This is the fixed outer ring of a robot joint's gear reducer; 3,000 are needed a year. Measured along the axis from the reducer's output face, it holds a 114 mm lip seal, 7 mm wide, from 5.5 mm; forty loose steel pins, 5 mm thick, on a 103 mm circle between 26 and 46.6 mm; and, against either end of that pin zone, a main bearing's outer ring of 112 mm, 8.4 mm wide. The arm's castings locate it on 123 mm pilots to both sides of a mounting face at 29 mm, with eight M6 screws on a 135 mm circle and two opposite 5 mm dowels there, one 11.25° from a screw. The pins must be able to turn yet have no sideways play, as they pass on up to 835 N m; the bearings add 880 N m of tilting. Grease inside, factory air outside.

The ring must hold pins and bearings true to one axis under shock, so I use 42CrMo4, forged as a ring and heat treated before cutting. Sawn bar would mostly become chips.

Forty grooves have the pins' own 5 mm diameter. The land between them stands at 51.7 mm radius, just outside the pins' centres, so each groove holds slightly less than half a pin. The groove bottoms, at 54 mm radius, lie inside the 56 mm radius of the bearing bores, so one broach can run straight through and cut them all. The land's two end faces are the bearings' shoulders.

The bearing seats are ground true to the grooves, with 2 mm wide reliefs for the wheel. Behind the grooves 7.5 mm of wall remains under a 123 mm barrel. The flange is 14 mm thick and 145 mm across, with 6.6 mm holes for the M6 screws. Nickel plating covers the outside.

The model, in build123d:

```python
"""Case."""

from collections import namedtuple
from math import cos, radians, sin
from build123d import *

Corner = namedtuple("Corner", "r z chamfer fillet", defaults=(0, 0))
EDGE = 0.5
SMALL_EDGE = 0.3
ROOT = 0.5
RELIEF_W, RELIEF_DEPTH = 2, 0.3  # run-out for the wheel at a ground seat
PINS = 40
PIN_CIRCLE_R = 51.5
PIN_D = 5
GROOVE_D, PIN_LAND_R = PIN_D, PIN_CIRCLE_R + 0.2  # a groove holds less than half of its pin, which turns there and has no room to give way
MAIN_OD = 112
MAIN_HOUSING_D = MAIN_OD - 0.01
NOSE_Z = 5
SEAL_Z = 5.5
FLANGE_Z, FLANGE_T = 29, 14
PINS_Z, PINS_W = 26, 20.6
CASE_END = 55
PINS_END = PINS_Z + PINS_W
FLANGE_D, BARREL_D = 145, 123  # the barrel is the h7 spigot on both sides
BOLTS, BOLT_CIRCLE_D, BOLT_HOLE_D = 8, 135, 6.6  # clearance for M6, ISO 273
CASE_DOWEL_D, CASE_DOWEL_ANGLE = 5, -11.25  # for ISO 2338 5 m6
SEAL_OD, SEAL_W = 114, 7
FROM_BELOW = (Align.CENTER, Align.CENTER, Align.MIN)


def polar(r, angle):
    return r * cos(radians(angle)), r * sin(radians(angle))


BOLT_HOLES = [polar(BOLT_CIRCLE_D / 2, k * 360 / BOLTS) for k in range(BOLTS)]
CASE_DOWELS = [polar(BOLT_CIRCLE_D / 2, CASE_DOWEL_ANGLE + a) for a in (0, 180)]
PIN_PLACES = [polar(PIN_CIRCLE_R, k * 360 / PINS) for k in range(PINS)]
CASE_OUTSIDE = [
    Corner(BARREL_D / 2, NOSE_Z, EDGE), Corner(BARREL_D / 2, FLANGE_Z, fillet=ROOT),
    Corner(FLANGE_D / 2, FLANGE_Z, EDGE), Corner(FLANGE_D / 2, FLANGE_Z + FLANGE_T, EDGE),
    Corner(BARREL_D / 2, FLANGE_Z + FLANGE_T, fillet=ROOT), Corner(BARREL_D / 2, CASE_END, 2 * EDGE)]
CASE_FRONT_BORE = [
    Corner(SEAL_OD / 2, NOSE_Z, SMALL_EDGE), Corner(SEAL_OD / 2, SEAL_Z + SEAL_W, fillet=ROOT),
    Corner(MAIN_HOUSING_D / 2, SEAL_Z + SEAL_W, SMALL_EDGE), Corner(MAIN_HOUSING_D / 2, PINS_Z), Corner(PIN_LAND_R, PINS_Z)]
CASE_REAR_BORE = [Corner(MAIN_HOUSING_D / 2, CASE_END, EDGE), Corner(MAIN_HOUSING_D / 2, PINS_END), Corner(PIN_LAND_R, PINS_END)]


def half_section(corners):
    """A sketch to revolve about Z, with its chamfers and fillets."""
    corners = [Corner(*c) for c in corners]
    with BuildSketch(Plane.XZ) as section:
        with BuildLine():
            Polyline([(c.r, c.z) for c in corners], close=True)
        make_face()
        for c in corners:
            vertex = section.vertices().sort_by_distance((c.r, c.z, 0))[0]
            if c.chamfer:
                chamfer(vertex, c.chamfer)
            if c.fillet:
                fillet(vertex, c.fillet)
    return section.sketch


def band(bore, outside, z, width):
    """The half section of a plain ring or groove."""
    return half_section([(bore / 2, z), (outside / 2, z), (outside / 2, z + width), (bore / 2, z + width)])


with BuildPart() as case:
    revolve(half_section(CASE_OUTSIDE + CASE_REAR_BORE + CASE_FRONT_BORE[::-1]), Axis.Z)
    for z in (PINS_Z - RELIEF_W, PINS_END):
        revolve(band(MAIN_OD - 1, MAIN_OD + 2 * RELIEF_DEPTH, z, RELIEF_W), Axis.Z, mode=Mode.SUBTRACT)
    with Locations(Plane.XY.offset(PINS_Z)), Locations(*PIN_PLACES):
        Cylinder(GROOVE_D / 2, PINS_W, align=FROM_BELOW, mode=Mode.SUBTRACT)
    with Locations(Plane.XY.offset(FLANGE_Z + FLANGE_T)):
        with Locations(*BOLT_HOLES):
            Hole(BOLT_HOLE_D / 2, FLANGE_T)
        with Locations(*CASE_DOWELS):
            Hole(CASE_DOWEL_D / 2, FLANGE_T)

result = case.part
```
